400 a year: the standing piece on a robot's slide that guides a vertical arm. Datum: arm axis x = y = 0; z = 0 is the slide's milled step.

Slide: shoulder at x −121, facing the arm; M6 threads at x −113/−97, y ±29.

Arm: two guide blocks, 44 wide, their mounting faces at x −65, centred at z 27 and 105, with M5 threads on 36 (z) x 32 (y), 6 deep. They need a shoulder on one side. Crosswise acceleration puts 300 N m about x on them.

Belt grip on the face y = 35: M4 at x −75, z 42/54; 5 mm dowels at x −75, z 31/65. It pulls 520 N along z.

Stops: two bumpers, 20 high with M6 studs, at x −75, y ±26. The arm's end plate comes down to z 156 and should stay 1 mm clear of them.

An angle with a deep foot and a rib suits sand casting, and 400 a year pays for a pattern. It is A356 with 2 degrees of draft and about 3 mm of stock where it is milled.

The blocks lie in a channel milled 3 mm deep, one edge of which is their shoulder; the other side has 0.5 mm of room. Their M5 x 25 screws come from behind through 20 mm of wall, with counterbores cut in beside the rib.

The foot is 20 mm thick and reaches back to the slide's shoulder, which squares the arm. Its screws stand 58 mm apart, so 300 N m pulls about 300 / 0.066 / 2 = 2.3 kN on each of the outer pair. A 9 mm rib runs from the foot up the back between them.

The top is milled at z 135, which leaves the bumpers their 20 mm and the 1 mm gap. This cut runs back to x −97. The rib reaches x −94.8 at that height, so a cut to x −93 would leave a thin ridge nearly 2 mm high on its end; the 2.2 mm beyond the rib are for the casting's tolerance. The side at y 35 is milled for the grip.

The part in build123d (millimetres):

```python
"""Product upright. Heights count from the underside of the robot's foot: the slide's milled step, z = 0 in the brief, is at z = 727 here."""

from dataclasses import dataclass
from functools import cache
from math import pi
from build123d import *

RIGHT = (1, 0, 0)
BACK = (0, 1, 0)
UP = (0, 0, 1)
CUT = Mode.SUBTRACT
PITCH = {3: 0.5, 4: 0.7, 5: 0.8, 6: 1, 8: 1.25, 10: 1.5, 12: 1.75}
CLEAR = {3: 3.4, 4: 4.5, 5: 5.5, 6: 6.6, 8: 9, 10: 11, 12: 13.5}
SINK = {3: 6.5, 4: 8, 5: 9.5, 6: 11, 8: 14, 10: 17.5, 12: 20}
CLINCH = {3: (4.2, 6.3, 1.5), 4: (5.4, 7.9, 2), 5: (6.4, 8.7, 2)}  # self-clinching nuts: hole, body, height
PRESS, SLIP = -0.02, 0.02  # reamed holes for dowels


@dataclass(frozen=True)
class Guide:
    """A profile rail with its ball block."""
    size: int
    rail_w: float
    rail_h: float
    rail_screw: str
    rail_hole: float
    rail_grip: float
    height: float
    block_w: float
    block_l: float
    holes: tuple
    block_d: int
    thread: float  # depth in the block


@dataclass(frozen=True)
class Servo:
    """A servo motor; the planetary reducer of its size has the same flange at both ends."""
    square: float
    pilot: float
    circle: float
    shaft: float
    d: int
    shaft_l: float
    gear_l: float = 0
    gear_shaft_l: float = 0
    key: float = 0
    gear_shaft: float = 0


@dataclass(frozen=True)
class Toothing:
    """The section of a timing belt."""
    name: str
    pitch: int
    back: float
    tooth: float
    tip: float
    root: float
    cord: float  # from a pulley's tips to the pitch line
    ledge: float  # a clamp's ledges begin so far beside the belt

    @property
    def groove(self):
        """A clamp's grooves take the whole tooth."""
        return self.tooth + 0.1


@dataclass(frozen=True)
class Bearing:
    """An idler's ball bearing, with the sizes of the pin that carries it."""
    bore: int
    d: int
    ring: float  # over the inner ring
    shim: float  # DIN 988

    @property
    def seat(self):
        return self.bore + 1

    @property
    def head(self):
        return self.bore + 5


AT5 = Toothing("AT5", 5, 1.5, 1.2, 2.5, 3.6, 0.6, 3)
S8M = Toothing("S8M", 8, 2, 3, 3, 5.2, 0.7, 4)
BEARING_6002 = Bearing(15, 32, 20.5, 21)
BEARING_6904 = Bearing(20, 37, 25.5, 28)


@dataclass(frozen=True)
class Drive:
    """A reducer on a plate with its toothed pulley; an open belt is lifted over the pulley by two idlers."""
    servo: Servo
    plate: float
    teeth: int
    belt: float
    idlers: tuple = ()  # along the belt, from the pulley
    rise: float = 0
    ratio: int = 5
    rpm: int = 3000  # of the motor, at the axis's full speed
    overload: int = 3  # the driver's torque limit, in rated torques
    collar: float = 9.5  # from the plate to pulley and idlers
    toothing: Toothing = AT5
    bearing: Bearing = BEARING_6002
    deflectors: tuple = ()  # toothed wheels that lead the belt from the first idler to the pulley
    boss: float = 0  # of the plate's thickness, what the pins' bosses add to a cast wall

    @property
    def radius(self):
        return self.teeth * self.toothing.pitch / (2 * pi)

    @property
    def tip(self):
        return round(self.radius - self.toothing.cord, 1)

    @property
    def reach(self):
        """From the reducer's flange to the middle of the belt."""
        return self.plate + self.collar + RIM + self.belt / 2

    @property
    def pins(self):
        return [*((x, -self.rise) for x in self.idlers), *self.deflectors]


@dataclass(frozen=True)
class Anchor:
    """What holds an end of the drive belt on a middle frame."""
    length: int
    thick: float
    foot: float
    foot_screw: str
    plate: float
    screw: str
    row: float  # from screw to screw along the belt
    jack: int
    jack_z: float  # over the frame


@dataclass(frozen=True)
class Arm:
    """A telescopic arm with its slide. Its origin is the axis of the middle frame."""
    at: tuple  # on the beam's coordinates
    half_w: float
    faces: tuple  # from the axis to the face with the drive belt, and to that with the doubling belt
    wall: float
    z: tuple  # ends of the middle frame
    guide: Guide
    drive: Drive
    drive_z: float
    anchor: Anchor
    belt_l: int
    side: int  # toward the drive belt, in y
    hand: int  # toward the motor, in x
    stage: tuple  # section of the final stage
    stage_z: tuple
    slide_blocks: tuple
    stage_blocks: tuple
    grips: tuple  # heights at which slide and final stage hold the doubling belt
    y_blocks: tuple
    y_grip: float
    plate_y: tuple
    table_screws: tuple
    y_range: tuple
    z_range: tuple  # of the middle frame; the tool goes twice as far

    @property
    def face(self):
        return self.half_w + self.guide.height

    @property
    def front(self):
        return self.faces[0]

    @property
    def rear(self):
        return self.faces[1]

    @property
    def belt_back(self):
        return self.front + self.anchor.thick + self.drive.toothing.back

    @property
    def upright_t(self):
        return UPRIGHT_SCREW_L - self.guide.block_d

    @property
    def rail_l(self):
        return self.z[1] - self.z[0] - 5

    @property
    def stage_x(self):
        return self.face + self.stage[0] / 2


SHOULDER_H, SEAT_PLAY = 3, 0.5  # rails and blocks are pushed against a milled shoulder, and have room on their other side
DRAFT, CAST_R, CAST_STOCK = 2, 3, 3  # sand castings: draft, fillets, and the stock on faces that are milled
GUIDE_25 = Guide(25, 23, 22, "M6x20", 7, 13, 40, 48, 84, (35, 35), 6, 8)
GUIDE_20 = Guide(20, 20, 17.5, "M5x20", 6, 9, 30, 44, 77, (36, 32), 5, 6)
SERVO_750 = Servo(80, 70, 90, 19, 6, 35, 95, 63, 6, 22)
SHIM = 1.5  # DIN 988
Z1_DRIVE = Drive(SERVO_750, 24, 20, 60, (-162, -68), 22, 8, 4500, 2, SHIM, S8M, BEARING_6904, ((-115, 18.5),), 9)
RIM = 3  # by which a pulley is wider than its belt on each side
PRODUCT_ANCHOR = Anchor(56, 12, 5, "BM5x12", 4, "BM4x12", 20, 5, 4.5)
GRIP_L = 50
BUMPER_L = 20
BUMPER_GAP = 1
STAND_H = 400
BEAM_H = 100
BEAM_FACED = 2  # milled off the underside
BEAM_TOP = STAND_H - BEAM_FACED + BEAM_H
STRIP_T = 8
SEAT_Z = BEAM_TOP + STRIP_T
CARRIAGE_Z = (SEAT_Z + GUIDE_25.height, 570)
MEMBER_H = 110
MEMBER_Z = CARRIAGE_Z[1]
MEMBER_TOP = MEMBER_Z + MEMBER_H
SLIDE_Z, SLIDE_T = MEMBER_TOP + GUIDE_20.height, 20
SLIDE_TOP = SLIDE_Z + SLIDE_T
STEP_Z = SLIDE_TOP - SHOULDER_H  # uprights and the runner's drive plate stand in milled steps, against a shoulder
UPRIGHT_SCREW_L, UPRIGHT_RIB, UPRIGHT_FOOT = 25, 9, (36, 20)
PRODUCT = Arm((460, -676), 35, (24, 40), 8, (482, 1247), GUIDE_20, Z1_DRIVE, 864, PRODUCT_ANCHOR, 760, -1, 1, (45, 70), (340, 1030), (754, 832), (899, 1000), (775, 955),
              (-62, 31), 43.5, (-115, 72), (-70, -30, 62), (-450, 190), (-364, 136))


def plane(axis, at):
    """The sketch plane across an axis: (y, z) for x, (x, z) for y and (x, y) for z."""
    return {"x": Plane.YZ.offset(at), "y": Plane.XZ.offset(-at), "z": Plane.XY.offset(at)}[axis]


def outline(corners, on=Plane.XY):
    """A polygon; a third number at a corner is its radius."""
    area = sum(p[0] * q[1] - q[0] * p[1] for p, q in zip(corners, [*corners[1:], corners[0]]))
    with BuildSketch(on) as sketch:
        Polygon(*[c[:2] for c in (corners if area > 0 else corners[::-1])], align=None)
        for u, v, radius in (c for c in corners if len(c) > 2 and c[2]):
            fillet(sketch.vertices().sort_by_distance((u, v, 0))[0], radius)
    return sketch.sketch


def rectangle(u0, u1, v0, v1, r=0):
    return [(u0, v0, r), (u1, v0, r), (u1, v1, r), (u0, v1, r)]


def prism(axis, corners, a, b, mode=Mode.ADD):
    extrude(outline(corners, plane(axis, min(a, b))), abs(b - a), dir={"x": RIGHT, "y": BACK, "z": UP}[axis], mode=mode)


def bore(d, mouths, way, depth):
    """Holes that go in against the way that their mouths look."""
    with Locations(*[Plane(p, z_dir=way).location for p in mouths]):
        Cylinder(d / 2, depth, align=(Align.CENTER, Align.CENTER, Align.MAX), mode=CUT)


def drafted(axis, corners, a, b, end_r=0):
    """A solid from its outline at a to b on the x or z axis; it narrows by the pattern's draft."""
    with BuildPart() as solid:
        extrude(outline(corners), abs(b - a), taper=DRAFT)
        if end_r:
            fillet(solid.faces().sort_by(Axis.Z)[-1].edges(), end_r)
        if b < a:
            mirror(about=Plane.XY, mode=Mode.REPLACE)
    return plane(axis, a).location * solid.part


def cored(axis, corners, mouth, floor):
    """A pocket that the sand leaves in a casting, filleted round its floor."""
    add(drafted(axis, corners, mouth, floor, CAST_R), mode=CUT)


@dataclass
class Facing:
    """A face that is milled on a casting: its outline across an axis, where it lies, and where the stock over it ends."""
    name: str
    axis: str
    corners: list
    level: float
    stock: float

    def cut(self):
        prism(self.axis, self.corners, self.level, self.stock, CUT)


def grid(us, vs):
    return [(u, v) for u in us for v in vs]


def pair(half, about=0):
    return about - half, about + half


def on(axis, at, spots):
    """Points of a sketch plane, in space."""
    return [{"x": (at, u, v), "y": (u, at, v), "z": (u, v, at)}[axis] for u, v in spots]


def seat(at, z, y):
    """The place whose own z and y look the given ways."""
    return Plane(at, x_dir=Vector(y).cross(Vector(z)), z_dir=z).location


def point(place, *p):
    return tuple((place * Pos(*p)).position)


def toward(place, way):
    return tuple(Vector(point(place, *way)) - place.position)


@dataclass
class Screws:
    """Like screws: their size ("B" before it for button heads), the way their heads look, where the heads bear and how much they clamp."""
    size: str
    way: tuple
    seats: list
    grip: float

    def __post_init__(self):
        self.d, self.length = map(int, self.size.lstrip("BM").split("x"))

    def below(self, depth):
        return [tuple(Vector(p) - Vector(self.way) * depth) for p in self.seats]

    def placed(self, place):
        return Screws(self.size, toward(place, self.way), [point(place, *p) for p in self.seats], self.grip)

    def holes(self, sunk=0):
        """Clearance holes, with a counterbore that deep."""
        bore(CLEAR[self.d], self.seats, self.way, self.grip)
        if sunk:
            bore(SINK[self.d], self.below(-sunk), self.way, sunk)

    def tapped(self, through=0):
        """Threads through a wall of that thickness, or blind ones with the core drilled deeper."""
        pitch = PITCH[self.d]
        depth = through or round(self.length - self.grip + 2 * pitch + 0.5)
        bore(self.d, self.below(self.grip), self.way, depth)
        if not through:
            bore(self.d - pitch, self.below(self.grip), self.way, depth + round(3 * pitch))

    def clinched(self, sheet):
        """Holes for nuts that are pressed in from behind a sheet of that thickness."""
        bore(CLINCH[self.d][0], self.below(self.grip), self.way, sheet)

    def threads(self, depth):
        return [{"male": False, "d": self.d, "pitch": PITCH[self.d], "from": a, "to": b} for a, b in zip(self.below(self.grip), self.below(self.grip + depth))]


@dataclass
class Dowels:
    """Like dowels in a joint face: pressed into the piece behind it, and a slip fit in the one that their way looks to."""
    d: int
    length: int
    way: tuple
    seats: list
    inside: float  # the pressed length

    def placed(self, place):
        return Dowels(self.d, self.length, toward(place, self.way), [point(place, *p) for p in self.seats], self.inside)

    def reamed(self, fit, way, through, depth):
        bore(self.d + fit, self.seats, way, through or depth + 3)

    def pressed(self, through=0):
        self.reamed(PRESS, self.way, through, self.inside)

    def slipped(self, through=0):
        self.reamed(SLIP, tuple(-Vector(self.way)), through, self.length - self.inside)


def block_screws(guide, size, grip):
    return Screws(size, UP, on("z", guide.height + grip, grid(pair(guide.holes[0] / 2), pair(guide.holes[1] / 2))), grip)


def z_guide_place(arm, s, z):
    """On the middle frame's face toward the upright (-1) or toward the final stage (1)."""
    return seat((s * arm.half_w, 0, z), (s, 0, 0), BACK)


def upright_block_screws(arm):
    return block_screws(arm.guide, f"M{arm.guide.block_d}x{UPRIGHT_SCREW_L}", arm.upright_t)


def upright_toe(arm):
    return -arm.face - arm.upright_t - UPRIGHT_FOOT[0]


def upright_half(arm):
    """Of its foot, as cast."""
    return max(arm.stage[1] / 2 + CAST_STOCK, 29)


def upright_screws(arm):
    return Screws("M6x35", UP, on("z", STEP_Z + UPRIGHT_FOOT[1], grid(pair(8, upright_toe(arm) + 16), pair(upright_half(arm) - 9))), UPRIGHT_FOOT[1])


def upright_top(arm):
    return arm.z[1] + arm.z_range[0] - BUMPER_GAP - BUMPER_L


def lower_bumpers(arm):
    """On the upright; the upper end plate comes down on them."""
    return [Pos(-arm.face - arm.upright_t / 2, y, upright_top(arm)) for y in (pair(26) if arm is PRODUCT else [0])]


def doubling_grip_place(arm, s):
    """On the upright (-1) or on the final stage (1)."""
    return Pos(0, 0, arm.grips[s > 0]) * Rot(0, 90 - 90 * s, 0)


def grip_foot_screws(arm):
    grip = arm.rear + 3 - arm.stage[1] / 2
    return Screws(f"M4x{16 if grip < 10 else 20}", (0, -arm.side, 0), on("y", -arm.side * (arm.rear + 3), grid([arm.face + 10], pair(6))), grip)


def grip_dowels(arm):
    """They take the twist of the belt's pull, which acts beside the foot."""
    return Dowels(5, 14, (0, -arm.side, 0), on("y", -arm.side * arm.stage[1] / 2, grid([arm.face + 10], pair(17))), 6)


def guide_seat(width):
    """The edges of the groove for a rail or its blocks: the shoulder that they lie against, and the side with room."""
    return -width / 2, width / 2 + SEAT_PLAY


def upright_facings(arm):
    """The channel for the blocks; the top, with the side that takes the doubling grip; and the lands for the foot's screws."""
    back, lip, top, toe, foot = -arm.face - arm.upright_t, SHOULDER_H - arm.face, upright_top(arm), upright_toe(arm), STEP_Z + UPRIGHT_FOOT[1]
    side, out, low = -arm.side * arm.stage[1] / 2, -arm.side * 60, arm.grips[0] - GRIP_L / 2 - 9
    return [Facing("channel", "x", rectangle(*guide_seat(arm.guide.block_w), STEP_Z - 30, top + 30), -arm.face, lip),
            Facing("top and side", "x", [(side, low, 7.5), (out, low), (out, top + 30), (-out, top + 30), (-out, top), (side, top)], back - 12, lip),  # past the rib's back edge, which is left as cast
            *(Facing("land for the screws", "x", rectangle(*pair(25, s * 33), foot, foot + 20, 5.5), back - 6, toe) for s in (-1, 1))]


@cache
def make_upright_casting(arm):
    """An angle with a rib up its back."""
    face, back, tip = SHOULDER_H - arm.face + CAST_STOCK, -arm.face - arm.upright_t - 2, upright_toe(arm) - CAST_STOCK
    low, foot, top = STEP_Z - CAST_STOCK - 1, STEP_Z + UPRIGHT_FOOT[1] + 2, upright_top(arm) + CAST_STOCK
    wide, narrow = upright_half(arm), arm.stage[1] / 2 + CAST_STOCK
    side = [(wide, low, 5), *[(wide, foot + 4, 10), (narrow, foot + 24, 10)] * (wide > narrow), (narrow, top, 5)]
    with BuildPart() as casting:
        add(drafted("x", side + [(-y, z, r) for y, z, r in side[::-1]], face, tip))
        for s in (-1, 1):
            cored("x", rectangle(*pair(30, s * (30 + UPRIGHT_RIB / 2)), foot, top + 30, 6), tip, back)
        prism("y", [(tip, foot + 6), (back - 7, top), (tip, top)], -wide, wide, CUT)
    return casting.part


def upright(arm):
    """The two blocks in which the middle frame runs lie in its milled channel; its toe lies against the slide's shoulder, and its top carries the lower bumpers."""
    with BuildPart() as angle:
        add(make_upright_casting(arm))
        split(bisect_by=plane("x", SHOULDER_H - arm.face), keep=Keep.BOTTOM)
        split(bisect_by=plane("x", upright_toe(arm)), keep=Keep.TOP)
        split(bisect_by=plane("z", STEP_Z), keep=Keep.TOP)
        for facing in upright_facings(arm):
            facing.cut()
        upright_screws(arm).holes()
        for z in arm.slide_blocks:
            upright_block_screws(arm).placed(z_guide_place(arm, -1, z)).holes(sunk=UPRIGHT_FOOT[0])
        grip_foot_screws(arm).placed(doubling_grip_place(arm, -1)).tapped()
        grip_dowels(arm).placed(doubling_grip_place(arm, -1)).pressed()
        for place in lower_bumpers(arm):
            Screws("M6x10", UP, [(0, 0, 0)], 0).placed(place).tapped()
    return angle.part


@cache
def make_product_upright():
    return upright(PRODUCT)


result = make_product_upright()
```
